- Last gear of a brush roller's drive; it must also turn the roller, which owners lift out without tools.
- Datum: gearcase floor's outer face z 0, roller toward −z, mm.
- It meshes with a 36-tooth PA6 gear, module 0.6, profile shift −0.3, 19.8 away, face z 6.5 to 10.
- Bronze bushes: bore 8 at z 0.3 to 6.3, bore 6 at z 10.2 to 14.2.
- The roller's end face is at z −3.7. Its socket is 8 across inside, with three slots 3 wide round a 5.7 core, and flares toward the mouth.
- The roller tilts 10° as it goes in or out.
- 1,100 rpm; 0.05 N m, peak 0.2 N m.
- Greased inside the case, dust and hair outside. 150,000 a year.

Gear, shaft and coupling can be one moulding, which leaves no joint to slip at 0.2 N m. Acetal runs well against the PA6 gear and in bronze.

The distance and the mate's shift give 30 teeth with a shift of +0.3. At the peak they carry 0.2 / 0.009 = 22 N on 3.5 mm of face.

One journal is just under 8 mm at the teeth and tapers slightly for the mould. The other is 5.92 mm. Together they hold the gear on both sides of its teeth.

The spigot has three 1.7 mm ribs on a 4.4 mm core. In torsion the core alone sees 16 × 200 / (π × 4.4³) = 12 MPa. The ribs stay about 7.7 mm across as far as z −7.2, and from there taper by about 13° toward the tip. That is more than the 10° tilt, so the roller can swing off.

A 2.6 mm core pin hollows the shaft from the tail to z −1.5, to even out the walls.

CAD program (CadQuery, mm):

```python
"""Roller gear. The roller's output gear, with two journals and the ribbed spigot, whose taper lets the roller tilt in and out."""

import math
import cadquery as cq

THIN = 1.8
DRAFT = 0.6
MODULE, SHIFT, BACKLASH, LEAD_IN = 0.6, 0.3, 0.06, 0.3
CASE_RIM = 10.2
GEAR_Z = 2.2
GEAR_L = 7.8
GEAR_FACE = 3.5
ROLLER_TEETH = 30
DRIVE_D, DRIVE_CORE_D, DRIVE_RIB, DRIVE_PLAY, DRIVE_CROWN, DRIVE_END = 7.7, 4.4, 1.7, 0.65, 67.8, 64.3  # the drive's three ribs taper from DRIVE_CROWN to DRIVE_END; both are measured along the axis from the robot's middle, as is CHAMBER_END, where z is 0
DRIVE_BUSH = (8, 12, 6)
TAIL_BUSH = (6, 10, 4)
CHAMBER_END = 75


def cos(degrees):
    return math.cos(math.radians(degrees))


def sin(degrees):
    return math.sin(math.radians(degrees))


def tan(degrees):
    return math.tan(math.radians(degrees))


def polar(r, angle):
    return r * cos(angle), r * sin(angle)


def post(d, z0, z1, draft=DRAFT):
    """A round post, d across at z1, that widens toward z0 by its draft."""
    h = abs(z1 - z0)
    cone = cq.Solid.makeCone(d / 2 + h * tan(draft), d / 2, h, cq.Vector(0, 0, z0), cq.Vector(0, 0, z1 - z0))
    return cq.Workplane(obj=cone)


def pilot(d, mouth, end):
    """A cored hole, d across 3 mm from its mouth, that narrows by its draft."""
    return post(d - 2 * (abs(end - mouth) - 3) * tan(DRAFT), mouth, end)


def gear_wheel(count, z, shift, face=GEAR_FACE):
    """An involute spur gear, 20 degrees, with a tooth on +x."""
    pitch = MODULE * count / 2
    base, tip, root = pitch * cos(20), pitch + MODULE * (1 + shift), pitch - MODULE * (1.25 - shift)
    step = 360 / count

    def involute(a):
        return math.degrees(math.tan(a) - a)

    def half(r):
        thickness = math.degrees((math.pi / 2 + 2 * shift * tan(20) - BACKLASH / MODULE) / count)
        return thickness + involute(math.radians(20)) - involute(math.acos(min(1, base / r)))

    middle = (base + tip) / 2
    wheel = cq.Workplane("XY", origin=(0, 0, z)).moveTo(*polar(base, -half(base)))
    for k in range(count):
        a = step * k
        wheel = (
            wheel.threePointArc(polar(middle, a - half(middle)), polar(tip, a - half(tip)))
            .lineTo(*polar(tip, a + half(tip)))
            .threePointArc(polar(middle, a + half(middle)), polar(base, a + half(base)))
            .lineTo(*polar(root, a + half(base)))
            .lineTo(*polar(root, a + step - half(base)))
        )
        if k < count - 1:
            wheel = wheel.lineTo(*polar(base, a + step - half(base)))
    return wheel.close().extrude(face)


TAIL_END = CASE_RIM + TAIL_BUSH[2] - 0.7


def drive_ribs(width, z0, z1):
    """The roller's drive: three ribs on a round core."""
    ribs = post(DRIVE_CORE_D + width - DRIVE_RIB, z0, z1)
    # x and y swap on this plane, which faces down
    rib = (
        cq.Workplane("YX", origin=(0, 0, z0))
        .rect(width, DRIVE_D, centered=(True, False))
        .extrude(z0 - z1, taper=DRAFT)
    )
    for angle in (0, 120, 240):
        ribs = ribs.union(rib.rotate((0, 0, 0), (0, 0, 1), angle))
    return ribs


high, root, crown, end = GEAR_Z + GEAR_L - GEAR_FACE, -THIN - 1, DRIVE_CROWN - CHAMBER_END, DRIVE_END - CHAMBER_END

envelope = (
    cq.Workplane("XZ")
    .polyline([(0, root), (DRIVE_D / 2 + 0.04, root), (DRIVE_D / 2 - 0.01, crown), (DRIVE_D / 2 - DRIVE_PLAY, end + 0.8), (1.4, end), (0, end)])
    .close()
    .revolve(360, (0, 0), (0, 1))
)
spigot = drive_ribs(DRIVE_RIB, root, end).intersect(envelope)

tail = (
    cq.Workplane("XY", origin=(0, 0, GEAR_Z + GEAR_L))
    .circle((TAIL_BUSH[0] - 0.08) / 2)
    .extrude(TAIL_END - GEAR_Z - GEAR_L)
    .faces(">Z")
    .edges()
    .chamfer(LEAD_IN)
)

result = (
    gear_wheel(ROLLER_TEETH, high, SHIFT)
    .union(tail)
    .union(post(DRIVE_BUSH[0] - 0.22, high, root, draft=0.55))
    .union(spigot)
    .cut(pilot(2.6, TAIL_END, -1.5))
)
```
